- Job: the body of a 1U rack power strip. It holds a row of plastic face modules and closes them in at the back.
- Datum: front face, mid-height, left end.
- Modules: plates 37.0 mm high, flush with the front. Their tongues are 40.6 mm high and lie 1.5 to 3.5 mm behind it. They slide in from an end; the row is 436.5 mm long. The deepest module reaches 42.6 mm back. Where they pass between the ports for the end screws, they are at most 28 mm high.
- Ends: a steel ear on each, held by two 3.5 mm tapping screws, 17.5 mm above and below the middle, 25 mm back, entering 11.5 mm.
- Earth: an M4 clinch stud through the back in a 4 mm hole, 9.25 mm from the left end, at mid-height, in electrical contact.
- Load: 150 N rearward on a module at mid-length; rack screws 465 mm apart.
- Room: 44.45 mm high, 50 mm deep. Mass up to 0.35 kg.
- 20,000 a year, dry indoor air.

The section is constant from end to end and needs grooves and screw ports, so it is an extrusion in aluminium 6063-T6, sawn, drilled and powder coated with a bare spot at the stud. Walls of 1.4 mm give about 227 mm², or 0.27 kg. Folded 1 mm steel would weigh about 0.48 kg.

The lips stand 37.4 mm apart, 0.2 mm clear of the plates on each side. Behind them a groove 2.4 mm wide takes the 2 mm tongues, backed by a 1.3 mm rib that carries the push. At mid-length 150 N gives 17,400 Nmm over about 1,700 mm³, or 10 MPa.

The depth is 45 mm: 42.6 for the deepest module, 1.0 of gap and the back wall. The height is 44 mm.

Each port has a 2.8 mm bore in which the 3.5 mm screw cuts its thread. A 1.6 mm slot along the port keeps it open, so the die needs no mandrel.

CAD program (FreeCAD, mm):

```python
"""Channel, drawn end on from the left end: x is up, y faces the front and z runs to the right end."""

import FreeCAD as App
import Part
from FreeCAD import Vector

PLAY = 0.2
LENGTH, HEIGHT = 436.5, 44
DEPTH, WALL = 45, 1.4
OPENING = 37.4  # between the lips
RIB = 1.3  # behind each groove
PORT_D, PORT_GAP, PORT_NECK = 2.8, 1.6, 3  # screw ports
PORT_X, PORT_Y = 17.5, -25
EARTH_X = -209
STUD_D = 4
TONGUE_FRONT = -1.5
TONGUE_BACK = -3.5

inside = HEIGHT - 2 * WALL
groove_front, groove_back = TONGUE_FRONT + PLAY, TONGUE_BACK - PLAY

cavity = Part.makeBox(
    inside, DEPTH - WALL + groove_back - RIB, LENGTH, Vector(-inside / 2, WALL - DEPTH, 0)
)
grooves = Part.makeBox(
    inside, groove_front - groove_back, LENGTH, Vector(-inside / 2, groove_back, 0)
)
opening = Part.makeBox(OPENING, DEPTH / 2, LENGTH, Vector(-OPENING / 2, -DEPTH / 4, 0))

port_base = Vector(PORT_X, PORT_Y, 0)
neck = Part.makeBox(
    inside / 2 - PORT_X, PORT_NECK, LENGTH, port_base - Vector(0, PORT_NECK / 2, 0)
)
bore = Part.makeCylinder(PORT_D / 2, LENGTH, port_base)
gap = Part.makeBox(
    2 * PORT_D, PORT_GAP, LENGTH, port_base - Vector(2 * PORT_D, PORT_GAP / 2, 0)
)
port = Part.makeCylinder(PORT_D / 2 + WALL, LENGTH, port_base).fuse(neck).cut(bore).cut(gap)
ports = [port, port.mirror(Vector(0, 0, 0), Vector(1, 0, 0))]

stud_hole = Part.makeCylinder(
    STUD_D / 2, 2 * WALL, Vector(0, -DEPTH, LENGTH / 2 + EARTH_X), Vector(0, 1, 0)
)

body = Part.makeBox(HEIGHT, DEPTH, LENGTH, Vector(-HEIGHT / 2, -DEPTH, 0))
long_edges = [edge for edge in body.Edges if edge.Length > LENGTH / 2]
result = (
    body.makeFillet(1, long_edges)
    .cut(cavity)
    .cut(grooves)
    .cut(opening)
    .multiFuse(ports)
    .cut(stud_hole)
    .removeSplitter()
)
Part.show(result)
```
